Needed: the front plate of a small hollow string instrument. It closes the body, and the strings make it sound.

- Datum: centre line, Y = 0 at the neck's foot, Z = 0 on the body's rim.
- The body's outline is waisted, 161 mm at its widest, from Y = 1 to −238. Its rim has a groove 1.6 mm wide and 1.4 deep, tapered 14° a side, centred 1.6 mm inside the edge.
- A string anchor, 58.5 x 15 mm, stands on the front at Y = −181.5. It has 1.7 mm pilot holes in its foot at X = 0 and ±25.
- The strings pull the anchor toward the neck with 140 N for years, about 9 mm above the front face.
- The neck's cover overlaps the front as far as Y = −17, at Z = 2.2.
- The front is printed: pale and smooth.
- Free depth behind: 5 mm down to Y = −30, then 20 mm.
- 50,000 a year.

The plate must be light enough to sound, yet 140 N at 9 mm tips the anchor with 1.3 N m. I mould it in white ABS, 2.2 mm thick, and put the stiffness into ribs behind. They are 1.3 mm thick, about 0.6 of the plate, to limit sink marks in the printed face.

Under the anchor the ribs form a diagonal grid, 5.5 mm deep in the middle and shallower toward the edge. The anchor's screws pass through 2.4 mm holes with small pads, in the open cells of the grid. Pairs of 4 mm ribs run beside a 42 mm sound hole, and across the plate above and below it. The hole's edge is stiffened by a collar 6 mm deep and a low raised ring.

A tongue 1.2 mm wide and high follows the outline. It tapers like the groove, so it guides the plate in and leaves 0.2 mm a side for cement. Until the cement sets, the plate can lie up to 0.2 mm off centre.

The part in FreeCAD (millimetres):

```python
"""Soundboard."""

import FreeCAD as App
import Part
from FreeCAD import Vector
from math import cos, radians, sin, tan

BODY_TOP, BODY_FLAT = 1, 21  # the straight edge at the neck: its place and half its length
BODY_ARCS = [(41, -103), (280, -7), (32, 58), (120, -28), (60, -91)]  # radius and sweep, from neck to tail
RIM = 3.2
DRAFT = 2
TONGUE_W = 1.2
TONGUE_H = 1.2
LEAD_IN, RIB_DRAFT = 14, 0.6  # degrees a side, of tongues and grooves and of ribs
TOP_T = 2.2
HOLE_Y, HOLE_D, RING_D, RING_H, COLLAR_T, COLLAR_H = -83.5, 42, 53, 1, 1.4, 6
RIB_T, RIB_H, EDGE_RIB_H, EDGE_RIBS = 1.3, 4, 2.8, (5.5, 9.5)
LONG_RIBS, CROSS_RIBS = (29, 33), (-49, -53, -114, -118)
GRID_PITCH, GRID_H, GRID_R = 25, 5.5, 700
BRIDGE_Y = -181.5
BRIDGE_SCREWS = [(k * GRID_PITCH, BRIDGE_Y) for k in (-1, 0, 1)]
CLEAR_D = 2.4
PAD_D = 6
PAD_H = 0.8


def body_outline(inset=0, z=0):
    x, y, heading = BODY_FLAT, BODY_TOP - inset, 0
    points = [(x, y)]  # ends and midpoints of the arcs, in turn
    for radius, sweep in BODY_ARCS:
        radius += inset if sweep > 0 else -inset
        chord = 2 * radius * sin(radians(abs(sweep) / 4))
        for _ in range(2):
            x += chord * cos(radians(heading + sweep / 4))
            y += chord * sin(radians(heading + sweep / 4))
            heading += sweep / 2
            points.append((x, y))
    tail = (0, y - x * tan(radians(180 + heading) / 2))
    points += [tail] + [(-px, py) for px, py in reversed(points)]
    points = [Vector(px, py, z) for px, py in points]
    edges = [
        Part.Arc(start, middle, end).toShape()
        for start, middle, end in zip(points[::2], points[1::2], points[2::2])
    ]
    edges.append(Part.LineSegment(points[-1], points[0]).toShape())
    return Part.Wire(edges)


def drafted_body(inset, height, angle):
    """The body's outline drawn out from z = 0 to the height, narrowing by the angle."""
    end_inset = inset + abs(height) * tan(radians(angle))
    return Part.makeLoft([body_outline(inset), body_outline(end_inset, height)], True, True)


def body_ridge(inset, width, height, angle=LEAD_IN):
    """A ridge that follows the body's outline."""
    outer = drafted_body(inset - width / 2, -height, angle)
    return outer.cut(drafted_body(inset + width / 2, -height, -angle))


def rib(length, height):
    """A drafted rib along X that hangs from z = 0."""
    root, tip = RIB_T / 2, RIB_T / 2 - height * tan(radians(RIB_DRAFT))
    section = [(-root, 0), (-tip, -height), (tip, -height), (root, 0), (-root, 0)]
    wire = Part.makePolygon([Vector(-length / 2, y, z) for y, z in section])
    return Part.Face(wire).extrude(Vector(length, 0, 0))


def fillet_top(shape, radius):
    """Round all edges of the shape's highest face."""
    face = max(shape.Faces, key=lambda f: f.CenterOfMass.z)
    return shape.makeFillet(radius, face.Edges)


def make_soundboard():
    bars = []
    for k in range(-4, 4):
        for turn in (45, -45):
            bar = rib(200, GRID_H + 1).rotated(Vector(0, 0, 0), Vector(0, 0, 1), turn)
            bars.append(bar.translated(Vector((k + 0.5) * GRID_PITCH, BRIDGE_Y, 0)))
    grid = bars[0].multiFuse(bars[1:]).removeSplitter()
    dome = Part.makeSphere(GRID_R, Vector(0, BRIDGE_Y + GRID_PITCH / 2, GRID_R - GRID_H), Vector(0, -1, 0))
    above = Part.makeBox(400, 200, 100, Vector(-200, CROSS_RIBS[-1], -50))
    grid = grid.common(dome).cut(above)

    bracing = grid
    for x in LONG_RIBS:
        for side in (-1, 1):
            bar = rib(-CROSS_RIBS[-1], RIB_H).rotated(Vector(0, 0, 0), Vector(0, 0, 1), 90)
            bracing = bracing.fuse(bar.translated(Vector(side * x, CROSS_RIBS[-1] / 2, 0)))
    for y in CROSS_RIBS:
        bracing = bracing.fuse(rib(200, RIB_H).translated(Vector(0, y, 0)))
    bracing = bracing.common(Part.Face(body_outline(EDGE_RIBS[-1])).extrude(Vector(0, 0, -2 * GRID_H)))

    top = fillet_top(drafted_body(0, TOP_T, DRAFT), 0.6)
    top = top.fuse(body_ridge(RIM / 2, TONGUE_W, TONGUE_H))
    for inset in EDGE_RIBS:
        top = top.fuse(body_ridge(inset, RIB_T, EDGE_RIB_H, DRAFT))
    top = top.fuse(bracing)
    top = top.cut(Part.makeCylinder(HOLE_D / 2 + 0.5, 3 * TOP_T, Vector(0, HOLE_Y, -3 * TOP_T / 2)))

    r, high = HOLE_D / 2, TOP_T + RING_H
    profile = [
        (r + 0.1, high), (r, 0), (r + 0.1, -COLLAR_H), (r + COLLAR_T - 0.1, -COLLAR_H), (r + COLLAR_T, 0),
        (RING_D / 2, 0), (RING_D / 2, TOP_T), (RING_D / 2 - RING_H, high), (r + 0.1, high),
    ]
    section = Part.Face(Part.makePolygon([Vector(x, HOLE_Y, z) for x, z in profile]))
    ring = section.revolve(Vector(0, HOLE_Y, 0), Vector(0, 0, 1), 360)  # raised ring and collar of the sound hole
    top = top.fuse(fillet_top(ring, 0.8))

    # pads for the bridge's screws
    for x, y in BRIDGE_SCREWS:
        top = top.fuse(Part.makeCylinder(PAD_D / 2, PAD_H, Vector(x, y, -PAD_H)))
        top = top.cut(Part.makeCylinder(CLEAR_D / 2, 3 * TOP_T, Vector(x, y, -3 * TOP_T / 2)))
    return top.removeSplitter()


result = make_soundboard()
Part.show(result)
```
